Two track wheels must turn together on one fixed axle, and this part joins them. Distances are from the axle's middle.

Two sealed bearings, 20 by 47 by 14 mm, have their outer faces at ±66 mm. The axle between them is 26 mm thick. Each wheel has a 53.0 mm bore from 10 to 66 mm and an inward lip beyond, which stops against this part's end. Guide horns on the track push the wheels outward; to resist that, each wheel's boss has two opposite slots for M6 screws, centred at 23 mm.

A ridge can load each wheel with 3,000 N. The part runs in mud and water. Twelve go into each machine, so 1,200 a year.

It is a round part with close fits at both ends, so I turn it from 6061-T6 tube, which doesn't rust.

The length is 132 mm, which puts the ends at the wheels' lips. The outside is 53.1 mm, 0.1 over the wheels' bore, for a press fit. Short tapers at the ends start the wheels straight.

Each end has a bearing seat 46.98 mm in diameter and 14 mm deep, a light press on the outer ring. Between the seats the bore drops to 41 mm. That leaves a 3 mm shoulder for each bearing and 7.5 mm of air round the axle. It also leaves a 6 mm wall, enough for a full M6 thread; over the bearings the wall is 3 mm.

Four M6 holes, two opposite ones at each 23 mm position, take the wheels' screws.

The part in build123d (millimetres):

```python
"""Hub tube. Carries two wheels on two bearings"""

from build123d import *

X = Vector(1, 0, 0)
LEAD_IN = 0.5
WHEEL_GAP = 60
WHEEL_BORE = 53
BEARING_OD = 47
BEARING_W = 14
HUB_HALF, HUB_BORE, HUB_D = 66, 41, WHEEL_BORE + 0.1
WHEEL_SCREW_IN = 7
HUB_SEAT = BEARING_OD - 0.02  # N7


def at(point, way, across=None):
    """A place whose z points along way, and whose x along across."""
    return Plane(origin=point, z_dir=way, x_dir=across).location


def turned(outline):
    """A round body from its half section (radius, z)."""
    with BuildPart() as body:
        with BuildSketch(Plane.XZ):
            Polygon(*outline, align=None)
        revolve(axis=Axis.Z)
    return body.part


def hub_outside():
    """(radius, z) from one end to the middle."""
    return [(HUB_D / 2 - LEAD_IN, HUB_HALF), (HUB_D / 2, HUB_HALF - 1.5), (HUB_D / 2, 0)]


def hub_inside():
    return [(HUB_SEAT / 2 + LEAD_IN, HUB_HALF), (HUB_SEAT / 2, HUB_HALF - 1), (HUB_SEAT / 2, HUB_HALF - BEARING_W), (HUB_BORE / 2, HUB_HALF - BEARING_W)]


with BuildPart() as hub:
    add(turned(hub_outside()[::-1] + hub_inside() + [(HUB_BORE / 2, 0)]))
    with Locations(at((0, 0, WHEEL_GAP / 2 - WHEEL_SCREW_IN), X)):
        Cylinder(6 / 2, 2 * HUB_D, mode=Mode.SUBTRACT)  # M6
    mirror(about=Plane.XY)

result = hub.part
```
